Front, top and back of a tin robot's body, without a seam across the chest. Datum: middle of the top face.

- Side panels: rims 8.0 mm either side. Their outline runs from 4.7 mm behind (upright back) to 4.3 mm ahead at the top, 7.2 mm ahead at 5.9 mm down, then back in at 9.5 degrees to 19.5 mm down. Each panel stands out 0.7 mm. It has 2.5 mm notches at the top, 0.3 mm behind the datum, and at front and back, 12.1 mm down, with sunk seats beside them.
- Head: two tongues, 2.2 x 0.2 mm, 2.4 mm ahead and behind.
- Leg frame: a 0.6 mm floor, 19.0 mm down, with slots 2.5 x 0.7 mm at 2.6 mm ahead and behind. Lips 9.6 mm wide rise 1 mm outside front and back.
- Load: 5 N backward, 5.9 mm down the front.
- Printed; 30,000 a year.

An unbroken chest calls for one strip that follows the panels' outline. It is 16.0 mm wide, pierced and blanked from 0.2 mm lacquered tinplate with a yield strength of at least 350 MPa, and folded round a mandrel. The chest slopes at 26 degrees and the belly at 9.5, with a 2.0 mm outside radius at the crease.

Three tabs on each edge pass the panels' notches and fold 0.6 mm into the sunk seats. Two slots in the top, 2.5 x 0.7 mm, take the head's tongues.

At the bottom, flanges 9.2 mm wide turn inward and sit on the floor. Each ends in a tab that goes through a floor slot and folds underneath. Beside the flanges the wall runs on down as short skirts, which clear the lips by 0.2 mm and reach the panels' lower edge. A shallow dent, 0.3 mm deep, crosses the belly above the lip.

The 5 N push, with the legs held, decides the sheet's strength, at the front hem, where the wall turns into its flange. The push tips the body back on its rear edge, 13.1 mm below, and the front floor tab, 7.4 mm ahead of that edge, holds it down with 5 x 13.1 / 7.4 = 8.9 N. The front wall pulls up 2.0 mm from the tab's hold, which gives 8.9 x 2.0 / (9.2 x 0.2² / 6) = 290 MPa in the hem. Soft DC01 yields at about 170, and would mark from about 3 N. The tinplate's 350 MPa bears the 5 N, with 350 / 290 = 1.2 times the strength needed. It springs back more than DC01, so the mandrel has to bend it slightly past its final angles.

The part in FreeCAD (millimetres):

```python
"""Torso wrapper. Origin in the middle of its top face, y backward, z up; the heights listed below are from the ground, with the top face at 36.1."""

import FreeCAD as App
import Part
from FreeCAD import Vector
from math import copysign, cos, radians, tan

tin = 0.2  # coloured shells; here tinplate that yields at 350 MPa or more: 5 N on the chest gives 290 MPa in the front hem
frame_t = 0.6  # the leg frame's floor
fold_r = 0.2  # inside a folded tab
tab_w = 2.2
tab_play = 0.15  # round a tab in its notch or slot
slot_w = 0.7
slot_r = 0.1
side_lap = 0.6  # flat of a tab on a side panel
under_lap = 0.9  # flat of a tab under the floor
floor_z = 17.1  # top of the leg frame's floor
floor_slot_y = 2.6
relief = 0.4
torso_w = 16.0  # the wrapper, between its side panels
torso_side_h = 0.7
torso_bottom, torso_top = 16.6, 36.1
back_y = 4.7
crease_y, crease_z = -7.2, 30.2
chest_lean, belly_lean = 26, 9.5
back_r, chest_r, crease_r = 1.2, 1.8, 2.0  # outside
skirt_r = 0.5
torso_tab_z = 24.0
sill_w = 9.2  # flanges that sit on the leg frame
dent_z, dent_w, dent_h, dent_r, dent_depth = 18.7, 9.8, 0.6, 0.2, 0.3  # in the belly, over the lip; it ends above the sill's fold
neck_y = 2.4
shoulder_y = 0.3
tab_gap = tab_w + 2 * tab_play

X, Y, Z = Vector(1, 0, 0), Vector(0, 1, 0), Vector(0, 0, 1)


def pos(x, y, z=0):
    return App.Placement(Vector(x, y, z), App.Rotation())


def rot(axis, angle):
    return App.Placement(Vector(0, 0, 0), App.Rotation(axis, angle))


def tan_deg(angle):
    return tan(radians(angle))


def belly_y(z):
    return crease_y + (crease_z - z) * tan_deg(belly_lean)


def setback(angle, radius):
    """From a sharp corner to where its round begins."""
    return radius * tan_deg(abs(angle) / 2)


chest_y = crease_y + (torso_top - crease_z) * tan_deg(chest_lean)


def after(root, t, steps):
    """Where a run ends. A root lies in the middle of the sheet, x along the run; positive bends turn to its z."""
    for angle, radius, length in steps:
        arm = copysign(radius + t / 2, angle)
        root = root * pos(0, 0, arm) * rot(Y, -angle) * pos(length, 0, -arm)
    return root


def flange(root, width, t, steps, tip_r=0):
    """The solids of a run, bend by bend and flat by flat."""
    run = []
    for count, (angle, radius, length) in enumerate(steps, 1):
        if angle:
            arm = copysign(radius + t / 2, angle)
            corners = [(-1, -1), (1, -1), (1, 1), (-1, 1), (-1, -1)]
            section = Part.Face(Part.makePolygon([Vector(0, u * width / 2, v * t / 2) for u, v in corners]))
            bend = section.revolve(Vector(0, 0, arm), Vector(0, -arm, 0), abs(angle))
            run.append(bend.transformed(root.toMatrix()))
            root = after(root, t, [(angle, radius, 0)])
        if length > 0.001:
            flat = Part.makeBox(length, width, t, Vector(0, -width / 2, -t / 2))
            if tip_r and count == len(steps):
                # the two edges through the sheet at the far end
                tips = [
                    e for e in flat.Edges
                    if e.CenterOfMass.x > length - 1e-5 and abs(e.CenterOfMass.z) < 1e-5
                ]
                flat = flat.makeFillet(tip_r, tips)
            run.append(flat.transformed(root.toMatrix()))
            root = root * pos(length, 0, 0)
    return run


def tab_length(t, rise, lap, r=fold_r, fold=90):
    """A tab before it is folded."""
    return rise - r + radians(fold) * (r + t / 2) + lap


def tab_r(lap):
    return min(lap - 0.1, tab_w / 2 - 0.1)


def tab(root, t, rise, lap, folded, way=1, r=fold_r, fold=90):
    """A round-ended tab that passes a sheet, rise away, and is folded down on it."""
    steps = [(0, 0, rise - r), (fold * way, r, lap)] if folded else [(0, 0, tab_length(t, rise, lap, r, fold))]
    return flange(root, tab_w, t, steps, tab_r(lap))


def seat(u, v, inward):
    """A tab's place on an outline; its x points inward."""
    return pos(u, v) * rot(Z, inward)


def rising(place, way=1):
    """The root of a tab that stands on a seat, along z or against it, and folds inward."""
    return place * App.Placement(Vector(tin / 2, 0, 0), App.Rotation(Z * way, Y * -way, X, "ZXY"))


def rounded_rectangle(width, depth, radius, z=0):
    x, y = width / 2, depth / 2
    u, v = x - radius, y - radius
    m = radius * cos(radians(45))
    return Part.Wire([
        Part.LineSegment(Vector(-u, -y, z), Vector(u, -y, z)).toShape(),
        Part.Arc(Vector(u, -y, z), Vector(u + m, -v - m, z), Vector(x, -v, z)).toShape(),
        Part.LineSegment(Vector(x, -v, z), Vector(x, v, z)).toShape(),
        Part.Arc(Vector(x, v, z), Vector(u + m, v + m, z), Vector(u, y, z)).toShape(),
        Part.LineSegment(Vector(u, y, z), Vector(-u, y, z)).toShape(),
        Part.Arc(Vector(-u, y, z), Vector(-u - m, v + m, z), Vector(-x, v, z)).toShape(),
        Part.LineSegment(Vector(-x, v, z), Vector(-x, -v, z)).toShape(),
        Part.Arc(Vector(-x, -v, z), Vector(-u - m, -v - m, z), Vector(-u, -y, z)).toShape(),
    ])


def emboss(face, width, depth, radius, height):
    """What is added to a sheet and what is then taken from it, for a form with a flat top and walls at 45 degrees."""
    forms = []
    for level in (0, -tin):
        base = rounded_rectangle(width + 2 * height, depth + 2 * height, radius + height, level)
        top = rounded_rectangle(width, depth, radius, level + height)
        forms.append(Part.makeLoft([base, top], True).transformed(face.toMatrix()))
    return forms


sill_r = fold_r + tin  # outside
clinch_r = frame_t / 2
chest_l = (torso_top - crease_z) / cos(radians(chest_lean))
belly_l = (crease_z - floor_z) / cos(radians(belly_lean))
chest_turn, crease_turn, sill_turn = 90 - chest_lean, chest_lean + belly_lean, 90 - belly_lean
torso_front = [
    (0, 0, -chest_y - setback(chest_turn, chest_r)),
    (-chest_turn, chest_r - tin, chest_l - setback(chest_turn, chest_r) - setback(crease_turn, crease_r)),
    (-crease_turn, crease_r - tin, belly_l - setback(crease_turn, crease_r) - setback(sill_turn, sill_r)),
]
torso_back = [(0, 0, back_y - back_r), (-90, back_r - tin, torso_top - floor_z - back_r - sill_r)]
sill_end = floor_slot_y + tin / 2 + clinch_r + relief
front_sill = [(-sill_turn, fold_r, -belly_y(floor_z) - setback(sill_turn, sill_r) - sill_end)]
rear_sill = [(-90, fold_r, back_y - sill_r - sill_end)]
sill_down = [(0, 0, relief), (90, clinch_r, 0)]
skirt_l = floor_z - torso_bottom + sill_r
skirt_w = (torso_w - sill_w) / 2 - relief
torso_seats = [  # (y, z) from the middle of the top
    seat(belly_y(torso_tab_z), torso_tab_z - torso_top, belly_lean),
    seat(shoulder_y, 0, -90),
    seat(back_y, torso_tab_z - torso_top, 180),
]


def side_tabs(seats, width, side_h, folded):
    """The tabs on both edges of a wrapper that close over its side panels."""
    tabs = []
    for way in (1, -1):
        side = App.Placement(Vector(way * width / 2, 0, 0), App.Rotation(Y, Z, X, "ZXY"))
        for place in seats:
            tabs += tab(side * rising(place, way), tin, side_h - tin, side_lap, folded)
    return tabs


folded = True

parts = []
for turn, wall, sill in ((-90, torso_front, front_sill), (90, torso_back, rear_sill)):
    root = pos(0, 0, -tin / 2) * rot(Z, turn)
    parts += flange(root, torso_w, tin, wall)
    hem = after(root, tin, wall)
    for way in (1, -1):
        parts += flange(hem * pos(0, way * (torso_w - skirt_w) / 2, 0), skirt_w, tin, [(0, 0, skirt_l)], skirt_r)
    parts += flange(hem, sill_w, tin, sill)
    parts += flange(after(hem, tin, sill), tab_w, tin, sill_down)
    parts += tab(after(hem, tin, sill + sill_down), tin, clinch_r, under_lap, folded, r=clinch_r)
parts += side_tabs(torso_seats, torso_w, torso_side_h, folded)
belly = pos(0, belly_y(dent_z), dent_z - torso_top) * rot(X, belly_lean - 90)
dent, hollow = emboss(belly * pos(0, 0, tin), dent_w, dent_h, dent_r, dent_depth)
parts.append(dent)
torso = parts[0].multiFuse(parts[1:]).removeSplitter()
torso = torso.cut(hollow)
slot = Part.Face(rounded_rectangle(tab_gap, slot_w, slot_r)).extrude(Vector(0, 0, -tin))
for y in (-neck_y, neck_y):
    torso = torso.cut(slot.translated(Vector(0, y, 0)))

result = torso
Part.show(result)
```
